In a 400 V distribution box, this part gathers the neutral or the protective conductors. Each box has one for either job, so 60,000 are needed a year.

- It sits on two insulating posts, 8 in diameter, at x = ±97 from its middle, held by 3.5 mm tapping screws from the front.
- Terminals for at least 20 outgoing conductors up to 6 mm², and for a 25 mm² stranded supply conductor, about 6.5 across. A second large terminal takes a link. Wires enter across the part, and screws are tightened from the front.
- It carries 63 A continuously.
- A screwdriver presses on it with 60 N towards the posts.
- It is reached through an opening 228 long.
- Dry indoor air, no upkeep.

Brass C360 conducts well enough, resists corrosion bare and cuts cleanly, which matters with 24 tapped holes in each piece. Flat stock of 8 x 14 is sawn to 204, then drilled and tapped.

There are 22 bores of 5.5 with M4 screws at 7.5 pitch. This leaves 2 mm of brass between bores and fits 22 ways between the posts. Two 7 mm bores with M5 screws take the supply and the link. They sit in the middle, at x = ±5, so the current divides towards both ends.

The large bores leave the least section: 8 x 2 below and 3 x 5 beside the screw, or 31 mm². At 63 A that is 2.0 A/mm². There the 60 N push gives about 25 N/mm².

All bores are centred 5.5 above the back face. That leaves 5 of thread for M5 and 5.75 for M4. Plain 3.9 holes at the ends pass the fixing screws.

CAD program (FreeCAD, mm):

```python
"""Terminal bar."""

import FreeCAD as App
import Part
from FreeCAD import Vector

BAR_L, BAR_W, BAR_H = 204, 8, 14
WAYS, WAY_FIRST, WAY_PITCH, WAY_D, WAY_Z, WAY_THREAD = 22, 14, 7.5, 5.5, 5.5, 4
FEED_XS, FEED_D, FEED_THREAD = (-5, 5), 7, 5
WAY_XS = sorted(side * (WAY_FIRST + i * WAY_PITCH) for side in (-1, 1) for i in range(WAYS // 2))
POST_X = 97
BAR_HOLE = 3.9

bar = Part.makeBox(BAR_L, BAR_W, BAR_H, Vector(-BAR_L / 2, -BAR_W / 2, 0))

cutters = []
for xs, bore, screw in ((WAY_XS, WAY_D, WAY_THREAD), (FEED_XS, FEED_D, FEED_THREAD)):
    for x in xs:
        cutters.append(Part.makeCylinder(bore / 2, BAR_W, Vector(x, -BAR_W / 2, WAY_Z), Vector(0, 1, 0)))
        cutters.append(Part.makeCylinder(screw / 2, BAR_H, Vector(x, 0, WAY_Z)))
for x in (-POST_X, POST_X):
    cutters.append(Part.makeCylinder(BAR_HOLE / 2, BAR_H, Vector(x, 0, 0)))

result = bar.cut(cutters)
Part.show(result)
```
